- Turntable of a six-axis arm. It turns ±160° on the base (J1) and carries the shoulder drive (J2).
- Datum: J1 axis at bench height; x right, y back, z up.
- J1 reducer: output face at z 262, spigot 85 × 4, twelve M5 screws from below on a 132 circle. The base's rim ends at z 243.
- J1 stop block, 48 × 22, bears at z 260, y 84; two M8.
- J2 axis: along x, at y −100, z 354. A 138 mm motor adapter bears at x 31, with twelve M6 on 125. The motor, 80 square and 104 over its corners, runs back to x −109.
- Upper arm: its 192 mm rim turns at x 66.5, from −92° (back) to 130° (forward). Its rear stop is a buffer 32 across, at x 86, 130 up the arm, with its face 80 behind the arm's middle. Its front stop is an 18 mm pad, 71 to 86 from the J2 axis, met at 133°.
- Elbow: its 150 mm drum, 270 from the J2 axis, must clear the turntable's rim down to J2 −97°. With J3 under 60°, the controller keeps J2 short of its rear end.
- Zero pins, 6 mm: one from the base at (0, 121), one from the upper arm at y −124.7, z 430.1.
- Left cover: at x −92, six M4 on 170.
- On the wall round the J2 motor: one M4 for the loom's clip, at y −68.5, z 408.6, and one for the earth stud, on bare metal, at y −100, z 415.
- A 17 mm cable loom rises through J1 and rolls round J2. Its sleeve in J1 has a flange, 53 × 3, that lies on the spigot.
- Loads: J2 peak 333 N m; rear stop 11 kN downward at (86, 26, 268).
- 300 a year, dry rooms.

The piece joins two drives at right angles and has to hide a motor and a loom, so it is a hollow casting: A356 in sand, with two cores, milled from four sides.

A barrel 190 across, with walls of about 5.5 mm, surrounds the J2 motor and stands on a turntable 224 across. The barrel is widest at its middle, where the mould parts, and tapers to both rims. Inside, a 14 mm wall takes the adapter's M6 threads. Its 110 mm window lets the motor's 104 mm corners through.

Round part of the adapter's seat runs a milled trough, 22 wide for the 17 mm loom, with its floor at x −2. The right rim is faced at x 65, which leaves 1.5 mm to the turning arm.

The turntable is hollow underneath to save weight. The hub, the stop block's pad and the rear stop's ledge stay thick. The ledge has 13 mm of metal under the 11 kN. Its pocket reaches back to y 51, because the arm's buffer comes in on an arc: near J2 −89° it would overlap the rear edge of a pocket 5 mm shorter by about 2 mm, and strike it. The thick pad under the pocket reaches back with it.

The model, in build123d:

```python
"""Shoulder."""

import math
from functools import cache
from typing import NamedTuple
from build123d import *

J2_HEIGHT, J2_OFFSET = 354, 100
UPPER_ARM = 270
DRAFT = 1.2  # degrees
STOCK = 2.5  # on machined faces of castings
LEAD_IN = 0.5
PILOT_PLAY = 0.03  # seats are bored this much over the pilots of bought units; between made pieces it comes off the shaft
PITCH = {3: 0.5, 4: 0.7, 5: 0.8, 6: 1, 8: 1.25, 10: 1.5}
CLEAR = {3: 3.4, 4: 4.5, 5: 5.5, 6: 6.6, 8: 9, 10: 11}
DRILL_POINT = 140
WAYS = {"+X": Vector(1, 0, 0), "-X": Vector(-1, 0, 0), "+Y": Vector(0, 1, 0), "-Y": Vector(0, -1, 0), "+Z": Vector(0, 0, 1), "-Z": Vector(0, 0, -1)}


class CupGear(NamedTuple):
    """Cup-type strain wave unit. z = 0 is the back of its flange, the output faces +z."""
    size: int
    ratio: int
    flange: int
    flange_h: float
    body: int
    length: int
    out: int
    out_h: float
    pilot: int
    pilot_h: float
    cup: int
    circle: float
    count: int
    screw: int
    out_circle: float
    out_count: int
    out_screw: int
    out_depth: float
    o_ring: tuple
    grams: tuple  # circular spline, flexspline, wave generator


class HollowGear(NamedTuple):
    """Hollow-shaft strain wave unit. z = 0 is its fixed face, the output ring faces +z."""
    size: int
    ratio: int
    fixed: int
    fixed_h: int
    out: int
    length: int
    pilot: int
    cup: int
    shaft: int
    bore: int
    reach: int
    circle: int
    count: int
    screw: int
    depth: float
    out_circle: int
    out_count: int
    out_screw: int
    spigot_h: int  # on the output, of the pilot's diameter
    grams: tuple


G1 = HollowGear(32, 50, 112, 15, 142, 42, 85, 81, 45, 36, 32, 100, 12, 6, 12, 132, 12, 5, 4, (1420, 1370, 810))  # light series: bears 460 N m of tilt, J2 gives it 410 at most
G2 = CupGear(32, 100, 138, 12, 113, 45, 80, 5, 90, 5, 81, 125, 12, 6, 55, 8, 8, 13, (100, 2), (2100, 580, 520))
STOP_ANGLE, DOG_PLAY = {"J1": 162.5, "J2": 133, "J5": 125}, 0.1
PADS = {"J1": (14, 22, 22), "J2": (18, 15, 24), "Small": (3.5, 6.5, 8)}  # thickness, radial width, height
ZERO_PIN = 6  # reamed across each joint
BOSS_PAD, BOSS_SPOT = 15, 16  # cast bosses for clips and earth studs, and their spot faces
DECK_Z = 220
ZERO_NOTCH = (4, 10, 2)
J1_DOG, J1_DOG_R, J1_DOG_SCREWS, J1_DOG_Z = (48, 22, 10), 84, [(-15, 82), (15, 82)], (217, 260)  # its foot, and the floors of its pockets in base and shoulder
J1_PIN_AT, J1_EAR = (0, 121), (18, 22, 12)
TABLE_D, TABLE_Z, TABLE_TOP, TABLE_BLEND = 224, 245, 278, 10
BARREL_D, BARREL_WALL, BARREL_LEFT, SEAM_X = 190, 5.5, -92, 65
DOME_CIRCLE = 170
HUMP_X, HUMP_Y = (-70, 56), 72
J1_OUT_Z = DECK_Z + G1.length
J1_HUB_D, J1_HUB_TOP, J1_DISH = 146, 278, (108, 274)
J2_BACK, J2_ADAPTER = 53, 22
J2_SEAT = J2_BACK - J2_ADAPTER
J2_WELL_D, J2_WINDOW_D, J2_WINDOW_TOP, J2_WALL = 178, 110, 44, 14
J2_MOUTH_D, TOOLING_CIRCLE, TOOLING_ANGLES = 159, 156, (-42, 0, 42, 88)
J2_TROUGH, J2_TROUGH_X = (68, 90, 129, 277), -2  # the loom's loop rolls in it: radii and angles, floor
TROUGH_WALL, TROUGH_STOCK = 5, 2
J2_CLIP, SHOULDER_EARTH = (63, 60), (61, 90)  # radius and angle about J2
J2_LEDGE, J2_LEDGE_W, J2_LEDGE_T = (89, 25, 268), 42, 13  # the arm's buffer lands on it
J2_LEDGE_BACK = 5  # the ledge is this much longer at the back, where the buffer swings in on an arc
J2_OVERRUN = -97  # the turntable's rim is relieved for the elbow this far
J2_DOG = (71, 86, 283, 323)
J2_PIN, J2_PIN_POSE = (80, 63), 45  # radius and angle in the upper arm; J2 when the pin goes in
SLEEVE_FLANGE = 3
DRUM_D = 150


def level(axis, at):
    """The sketch plane across an axis. Its coordinates are (y, z), (x, z) or (x, y)."""
    return {"X": Plane.YZ.offset(at), "Y": Plane.XZ.offset(-at), "Z": Plane.XY.offset(at)}[axis[-1]]


def on(axis, at, points):
    return [level(axis, at).from_local_coords((*p, 0)) for p in points]


def polar(radius, degrees, centre=(0, 0)):
    return (centre[0] + radius * math.cos(math.radians(degrees)), centre[1] + radius * math.sin(math.radians(degrees)))


def ring(diameter, count, start=None, centre=(0, 0)):
    start = 180 / count if start is None else start
    return [polar(diameter / 2, start + k * 360 / count, centre) for k in range(count)]


def grid(width, height, centre=(0, 0)):
    return [(centre[0] + i * width / 2, centre[1] + j * height / 2) for i, j in ((-1, -1), (1, -1), (1, 1), (-1, 1))]


def lean(height):
    return abs(height) * math.tan(math.radians(DRAFT))


def outline(corners):
    """A polygon; a third number rounds that corner."""
    with BuildSketch() as sketch:
        Polygon(*[c[:2] for c in corners], align=None)
        for corner in corners:
            if len(corner) > 2 and corner[2]:
                fillet(sketch.vertices().sort_by_distance((*corner[:2], 0))[0], corner[2])
    return sketch.sketch


def both_sides(corners, flip=0):
    """Corners of one half, followed by their mirror image."""
    return [*corners, *[tuple(-v if k == flip else v for k, v in enumerate(c)) for c in corners[::-1] if c[flip]]]


def oblong(width, height, centre=(0, 0), radius=0):
    return outline([(*c, radius) for c in grid(width, height, centre)])


def discs(diameter, *centres):
    with BuildSketch() as sketch:
        with Locations(*(centres or [(0, 0)])):
            Circle(diameter / 2)
    return sketch.sketch


def sector(inner, outer, start, end, centre=(0, 0)):
    fan = [polar(2 * outer, start + (end - start) * k / 4, centre) for k in range(5)]
    return (discs(2 * outer, centre) - discs(2 * inner, centre)) & outline([centre, *fan])


def arc_slot(inner, outer, start, end, centre=(0, 0), inset=0):
    with BuildSketch() as sketch:
        with BuildLine(mode=Mode.PRIVATE):
            middle = CenterArc(centre, (inner + outer) / 2, start, end - start)
        SlotArc(middle, outer - inner - 2 * inset)
    return sketch.sketch


def spoke(width, angle, centre=(0, 0)):
    """A strip along a radius: the room of a stop's pad between the two faces that press it."""
    return Pos(*centre) * Rot(0, 0, angle) * oblong(200, width, (100, 0))


def prism(axis, start, end, sketch, mode=Mode.ADD, taper=0):
    return extrude(level(axis, start) * sketch, amount=abs(end - start), dir=WAYS[("+" if end > start else "-") + axis], taper=taper, mode=mode)


def spin(axis, corners, centre=(0, 0), mode=Mode.ADD):
    """Revolves corners (radius, place along the axis) about an axis through centre."""
    origin, along = on(axis, 0, [centre])[0], WAYS["+" + axis]
    radial = Vector(0, 0, -1) if axis != "Z" else Vector(-1, 0, 0)
    return revolve(Plane(origin, radial, radial.cross(along)) * outline(corners), Axis(origin, along), mode=mode)


def draft_faces(axis, pull, low, high, reach):
    """Trims to two cast faces across an axis. They lie at low and high at a distance reach from the parting, and further out on it."""
    corners = both_sides([(0, low - lean(reach)), (reach, low), (reach, high), (0, high + lean(reach))])
    prism(next(a for a in "XYZ" if a not in (axis, pull)), -300, 300, outline([c[::1 if pull < axis else -1] for c in corners]), Mode.INTERSECT)


def seat(axis, face, floor, diameter, centre=(0, 0)):
    """Cuts a round seat with its lead-in."""
    r, inward = diameter / 2, math.copysign(LEAD_IN, floor - face)
    spin(axis, [(0, face), (r + LEAD_IN, face), (r, face + inward), (r, floor), (0, floor)], centre, Mode.SUBTRACT)


def facing(way, at, x_dir=None):
    """The place of a round part whose own z points this way."""
    return Plane(at, x_dir or ((0, 1, 0) if way[1] == "X" else (1, 0, 0)), WAYS[way]).location


class Holes(NamedTuple):
    """kind: tap, drill, ream or spot (flat bottom). way: the side that they open to. sink: a counterbore's diameter and depth."""
    kind: str
    d: float
    way: str
    points: list
    depth: float
    through: bool = False
    sink: tuple = ()

    @property
    def core(self):
        return round(self.d - PITCH[self.d], 2) if self.kind == "tap" else self.d

    @property
    def drilled(self):
        return self.depth + (3 * PITCH[self.d] if self.kind == "tap" and not self.through else 0)


def holes(kind, d, way, at, points, depth, through=False, sink=()):
    return Holes(kind, d, way, on(way, at, points), depth, through, sink)


def hole_shape(h):
    corners = [(0, 0), (h.sink[0] / 2, 0), (h.sink[0] / 2, -h.sink[1]), (h.d / 2, -h.sink[1])] if h.sink else [(0, 0), (h.d / 2, 0)]
    corners.append((h.d / 2, -h.depth))
    if h.drilled > h.depth:
        corners += [(h.core / 2, -h.depth), (h.core / 2, -h.drilled)]
    point = 0 if h.through or h.kind == "spot" else h.core / 2 / math.tan(math.radians(DRILL_POINT / 2))
    with BuildPart() as tool:
        spin("Z", [*corners, (0, -h.drilled - point)])
    return tool.part


def drill(table):
    for h in table:
        shape = hole_shape(h)
        add([facing(h.way, p) * shape for p in h.points], mode=Mode.SUBTRACT)


def j1_dog_outline(side=1, gap=0.0):
    return oblong(J1_DOG[0] + 2 * gap, J1_DOG[1] + 2 * gap, (0, side * J1_DOG_R), 6.5 + gap)


J2_AT = (-J2_OFFSET, J2_HEIGHT)
J2_CLIP_AT, SHOULDER_EARTH_AT = polar(*J2_CLIP, J2_AT), polar(*SHOULDER_EARTH, J2_AT)
J2_FLOOR, J2_WALL_X = J2_SEAT + STOCK + 1, J2_SEAT - J2_WALL
SKIRT_NOTCH_AT = (0, -TABLE_D / 2 - 1)  # faces the base's zero notch
J2_LUG_ANGLE = J2_DOG[3] + STOP_ANGLE["J2"] - 360
J1_SLEEVE_Z, J1_DOG_HEAD_Z = J1_OUT_Z + G1.spigot_h, J1_DOG_Z[1] + 9
TOOLING_HOLES = holes("drill", 5, "+X", J2_FLOOR, [polar(TOOLING_CIRCLE / 2, a, J2_AT) for a in TOOLING_ANGLES], J2_FLOOR - J2_WALL_X, True)  # hold the casting on its fixture
SHOULDER_HOLES = [
    holes("tap", G1.out_screw, "-Z", J1_OUT_Z, ring(G1.out_circle, G1.out_count), 10),
    holes("tap", G2.screw, "+X", J2_SEAT, ring(G2.circle, G2.count, centre=J2_AT), J2_WALL + 2),
    holes("tap", 4, "+X", J2_SEAT, [J2_CLIP_AT, SHOULDER_EARTH_AT], J2_WALL + STOCK, True),
    holes("ream", ZERO_PIN, "+X", SEAM_X, [polar(J2_PIN[0], J2_PIN[1] + J2_PIN_POSE, J2_AT)], 10),
    holes("spot", BOSS_SPOT, "-X", J2_WALL_X - 2 * STOCK, [SHOULDER_EARTH_AT], STOCK),
    holes("tap", 4, "-X", BARREL_LEFT, ring(DOME_CIRCLE, 6, centre=J2_AT), 9),
    holes("drill", CLEAR[8], "+Z", TABLE_TOP + 2, J1_DOG_SCREWS, TABLE_TOP + 2 - J1_DOG_Z[1], True, (14, TABLE_TOP + 2 - J1_DOG_HEAD_Z)),
    holes("ream", ZERO_PIN, "-Z", TABLE_Z, [J1_PIN_AT], J1_EAR[2], True),
]


def hump(inset):
    """The rise behind the barrel that the cables pass through."""
    r = BARREL_D / 2 - 3 - inset
    foot, crown = (HUMP_Y - inset, TABLE_TOP - 5), polar(r, 62, J2_AT)
    side = outline([foot, (HUMP_Y - inset - 6, TABLE_TOP + 46, 40 - inset), crown, (-J2_OFFSET + 20, foot[1] + 40), (-J2_OFFSET + 20, foot[1])])
    with BuildPart() as part:
        prism("X", 0, HUMP_X[0] + inset, side, taper=DRAFT)
        prism("X", 0, HUMP_X[1] - inset, side, taper=DRAFT)
        ends = part.faces().filter_by(Plane.YZ)
        fillet([e for e in ends.edges() if e.center().Y > -40 and e.center().Z > foot[1] + 5], 14 - inset)
    return part.part


def barrel_blend(x):
    """A section of the blend between the barrel's underside and the turntable's rim."""
    r, rim = BARREL_D / 2 + 1 - lean(x), 0.5 - math.sqrt(TABLE_D ** 2 / 4 - x ** 2)
    angle = -math.degrees(math.acos((rim - TABLE_BLEND + J2_OFFSET) / (r + TABLE_BLEND)))
    on_rim, on_barrel = (rim, polar(r + TABLE_BLEND, angle, J2_AT)[1]), polar(r, angle, J2_AT)
    with BuildSketch() as sketch:
        with BuildLine():
            RadiusArc(on_barrel, on_rim, TABLE_BLEND)
            Polyline(on_rim, (rim, on_barrel[1] + TABLE_BLEND), on_barrel)
        make_face()
    return level("X", x) * sketch.sketch


@cache
def shoulder_outside():
    r, t = BARREL_D / 2, TABLE_D / 2
    left, right = BARREL_LEFT - STOCK, SEAM_X + STOCK
    with BuildPart() as table:
        prism("Z", TABLE_Z - 10, TABLE_TOP + 10, discs(TABLE_D))
        draft_faces("Z", "X", TABLE_Z - 2, TABLE_TOP - 1, t + 1)
        fillet([e for e in table.edges().filter_by(GeomType.ELLIPSE) if e.center().Z > TABLE_TOP - 5], 6)
        spin("X", [(0, SEAM_X - 1), (r + 4, SEAM_X - 1), (r + 5.2, t + 5), (0, t + 5)], J2_AT, Mode.SUBTRACT)  # room for the upper arm's cone
        spin("X", [(0, left + 1), (r + 3, left + 1), (r + 3.6, -t - 5), (0, -t - 5)], J2_AT, Mode.SUBTRACT)  # and for the cover
        spin("X", both_sides([(0, -t), (DRUM_D / 2 + 1.2 + lean(t), -t), (DRUM_D / 2 + 1.2, 0)], 1), polar(UPPER_ARM, 90 + J2_OVERRUN, J2_AT), Mode.SUBTRACT)  # and for the elbow
    with BuildPart() as part:
        add(table.part)
        spin("X", [(0, left), (r - 0.5, left), (r + 1.6, 0), (r + 0.1, right), (0, right)], J2_AT)  # the barrel is widest on the parting, not at its rim
        loft([barrel_blend(k * (SEAM_X - 2) / 6) for k in range(-8, 7)])
        add(hump(0))
        for side in (1, -1):  # ear for the zero pin
            prism("X", 0, side * J1_EAR[0] / 2, oblong(J1_EAR[1], J1_EAR[2] + STOCK, (J1_PIN_AT[1] - 4, TABLE_Z + (J1_EAR[2] - STOCK) / 2), 2), taper=DRAFT)
    return part.part


@cache
def shoulder_room():
    r, left, wall, window = BARREL_D / 2 - BARREL_WALL, BARREL_LEFT, J2_WALL_X, J2_WINDOW_D / 2
    inner, outer, start, end = J2_TROUGH
    with BuildPart() as back:
        add(hump(BARREL_WALL))
        prism("X", -100, 100, oblong(400, 200, (0, J1_HUB_TOP + 100)), Mode.INTERSECT)
        prism("X", wall, 100, discs(BARREL_D, J2_AT), Mode.SUBTRACT)
    with BuildPart() as well:
        prism("X", J2_FLOOR, SEAM_X + 8, discs(J2_WELL_D, J2_AT))
        lug = sector(J2_DOG[0] + 1, outer + 2, J2_LUG_ANGLE, start, J2_AT) - spoke(PADS["J2"][0], J2_LUG_ANGLE, J2_AT)  # stops J2 forward
        prism("X", J2_FLOOR, SEAM_X + STOCK, lug, Mode.SUBTRACT)
        prism("X", wall, J2_FLOOR, discs(J2_WINDOW_D, J2_AT) - oblong(J2_WINDOW_D, 40, (J2_AT[0], J2_HEIGHT + J2_WINDOW_TOP + 20)))
    with BuildPart() as part:
        spin("X", [(0, left - 8), (J2_MOUTH_D / 2, left - 8), (J2_MOUTH_D / 2, left + 15), (r, left + 22, 5), (r + 1, 0), (r + 0.5, wall, 2), (0, wall)], J2_AT)
        prism("Z", TABLE_Z, J1_HUB_TOP, discs(J1_HUB_D), Mode.SUBTRACT)
        add([back.part, well.part])
        prism("Z", J1_DISH[1], J1_HUB_TOP, discs(J1_DISH[0]) & oblong(2 * (HUMP_X[1] - 10), 80, (0, 16), 12))
        # the walls of the loom's trough, thick where the reducer's screws enter
        prism("X", J2_TROUGH_X - TROUGH_WALL, wall, sector(inner - TROUGH_WALL, outer + 4, start, end + 18, J2_AT), Mode.SUBTRACT)
        prism("X", wall - 9, wall, sector(window + 1, inner, start, end + 18, J2_AT), Mode.SUBTRACT)
        prism("X", J2_TROUGH_X + TROUGH_STOCK, SEAM_X + 8, arc_slot(*J2_TROUGH, J2_AT, TROUGH_STOCK))
        prism("X", wall - 2 * STOCK, wall, discs(BOSS_PAD, SHOULDER_EARTH_AT), Mode.SUBTRACT)
    return part.part


def j2_ledge_outline(wall=0):
    return oblong(2 * J2_LEDGE_W + 2 * wall, J2_LEDGE_W + J2_LEDGE_BACK + 2 * wall, (J2_LEDGE[0] + J2_LEDGE_W / 2, J2_LEDGE[1] + J2_LEDGE_BACK / 2), J2_LEDGE_W / 2 - 0.1)


@cache
def shoulder_hollow():
    """The hollow under the turntable, with the pads for the J1 dog and under the J2 buffer's ledge."""
    r, b, hub, roof, face = TABLE_D / 2 - 7, BARREL_D / 2, J1_HUB_D / 2, TABLE_TOP - 7, J1_OUT_Z - STOCK
    with BuildPart() as part:
        spin("Z", [(0, TABLE_Z - 10), (r, TABLE_Z - 10), (r, roof, 4), (hub, roof + 1, 4), (hub, face), (0, face)])
        spin("X", [(0, -120), (b + 10, -120), (b + 10, BARREL_LEFT + 4), (b + 1, BARREL_LEFT + 11), (b + 1, SEAM_X - 12), (b + 10, SEAM_X - 5), (b + 10, 120), (0, 120)], J2_AT, Mode.SUBTRACT)
        prism("Z", J1_DOG_Z[1] - 5, TABLE_TOP, oblong(J1_DOG[0] + 16, 44, (0, hub + 14), 3), Mode.SUBTRACT)
        prism("Z", J2_LEDGE[2] - J2_LEDGE_T, TABLE_TOP, j2_ledge_outline(BARREL_WALL) - discs(J1_HUB_D - 2), Mode.SUBTRACT)
    return part.part


def sleeve_flange_d(gear):
    return gear.shaft + 8


with BuildPart() as part:
    add(shoulder_outside())
    add([shoulder_room(), shoulder_hollow()], mode=Mode.SUBTRACT)
    # underside: pilot on the J1 output, seat of the cable sleeve
    prism("Z", TABLE_Z, TABLE_Z - 10, discs(260), Mode.SUBTRACT)
    prism("Z", J1_OUT_Z, TABLE_Z, discs(J1_HUB_D + 1), Mode.SUBTRACT)
    seat("Z", J1_OUT_Z, J1_SLEEVE_Z + 0.5, G1.pilot + PILOT_PLAY)
    seat("Z", J1_SLEEVE_Z + 0.5, J1_SLEEVE_Z + SLEEVE_FLANGE + 0.1, sleeve_flange_d(G1) + 0.2)
    prism("Z", J1_OUT_Z, J1_HUB_TOP, discs(G1.bore), Mode.SUBTRACT)
    prism("Z", J1_DOG_Z[1], TABLE_Z, j1_dog_outline(1, DOG_PLAY), Mode.SUBTRACT)
    prism("Z", TABLE_Z, TABLE_Z + ZERO_NOTCH[1], discs(ZERO_NOTCH[0], SKIRT_NOTCH_AT), Mode.SUBTRACT)
    # right: the rim, the J2 adapter's seat and the loom's trough; left: the cover's face
    prism("X", SEAM_X, SEAM_X + 5, discs(BARREL_D + 5, J2_AT), Mode.SUBTRACT)
    seat("X", J2_FLOOR, J2_SEAT, G2.flange, J2_AT)
    prism("X", J2_TROUGH_X, SEAM_X, arc_slot(*J2_TROUGH, J2_AT), Mode.SUBTRACT)
    prism("X", BARREL_LEFT, BARREL_LEFT - 5, discs(BARREL_D + 2, J2_AT), Mode.SUBTRACT)
    prism("Z", J2_LEDGE[2], TABLE_TOP + 5, j2_ledge_outline(), Mode.SUBTRACT)
    drill([*SHOULDER_HOLES, TOOLING_HOLES])

result = part.part
```
